Design the piece that joins a propeller to an outrunner motor turning anticlockwise, seen from above, at up to 10,000 rpm with 0.21 N m and 13.5 N of thrust. From the motor's flat end face, 19 mm across, a 3.17 mm shaft stands up 3.5 mm, and three M2 threads lie round it on a 14.5 mm circle, for socket screws with heads 3.8 mm across and 2 mm high; the propeller's hub is 13 mm across and 7 mm thick with a 5.1 mm bore, chamfered 0.4 mm at both ends, and an M5 nut with 8 mm of thread holds it down. Twenty are needed a year, and the propeller must run true.

Running true decides the process: bore, shoulder and stud are all turned about one axis. I use 7075-T6 because the 5 mm stud carries the nut's preload and any blade strike.

A 3.2 mm bore, 4.5 mm deep, centres the piece on the shaft with 1 mm to spare at its end. The flange is 19 mm across and 2.5 mm thick, with three 2.2 mm holes. At peak torque each screw sees only 0.21 / 0.00725 / 3 = 10 N.

The hub overlaps the screw heads, whose tops are 4.5 mm up, so a 10 mm neck lifts its seat to 5.5 mm. The neck passes the heads with 0.35 mm to spare. The thread begins 2 mm below the hub's top, so the nut clamps before it runs out of thread, and about 6 mm engage. It is right-handed, because the drag on an anticlockwise propeller then tightens the nut. Small 0.2 mm fillets relieve the roots of neck and stud.

The part in FreeCAD (millimetres):

```python
"""Prop adapter. The motor's shaft centres it, and its stud carries the propeller."""

import math
import FreeCAD as App
import Part
from FreeCAD import Vector

FLANGE_D, FLANGE_T, NECK_D, NECK_H = 19, 2.5, 10, 5.5
STUD_D = 5
ADAPTER_H = 19
PILOT_D, PILOT_L, FLANGE_PCD, FLANGE_HOLE_D = 3.2, 4.5, 14.5, 2.2


def polar(r, angle, y=0):
    """The point r along and y beside a ray at that angle."""
    c, s = math.cos(math.radians(angle)), math.sin(math.radians(angle))
    return (r * c - y * s, r * s + y * c)


def slope(height, angle):
    return height * math.tan(math.radians(angle))


def drill_point(d):
    return slope(d / 2, 31)


FLANGE_HOLES = [polar(FLANGE_PCD / 2, angle) for angle in (0, 120, 240)]

section = [(PILOT_D / 2 + 0.3, 0), (FLANGE_D / 2, 0), (FLANGE_D / 2, FLANGE_T - 0.3), (FLANGE_D / 2 - 0.3, FLANGE_T), (NECK_D / 2, FLANGE_T), (NECK_D / 2, NECK_H), (STUD_D / 2, NECK_H),
           (STUD_D / 2, ADAPTER_H - 0.6), (STUD_D / 2 - 0.6, ADAPTER_H), (0, ADAPTER_H), (0, PILOT_L + drill_point(PILOT_D)), (PILOT_D / 2, PILOT_L), (PILOT_D / 2, 0.3)]
profile = Part.makePolygon([Vector(x, 0, z) for x, z in section + section[:1]])
adapter = Part.Face(profile).revolve(Vector(0, 0, 0), Vector(0, 0, 1), 360)

corners = [e for e in adapter.Edges if isinstance(e.Curve, Part.Circle)
           and (round(e.Curve.Radius, 2), round(e.Curve.Center.z, 2)) in ((NECK_D / 2, FLANGE_T), (STUD_D / 2, NECK_H))]
adapter = adapter.makeFillet(0.2, corners)

holes = [Part.makeCylinder(FLANGE_HOLE_D / 2, FLANGE_T + 2, Vector(x, y, -1)) for x, y in FLANGE_HOLES]
adapter = adapter.cut(holes)

result = adapter
Part.show(result)
```
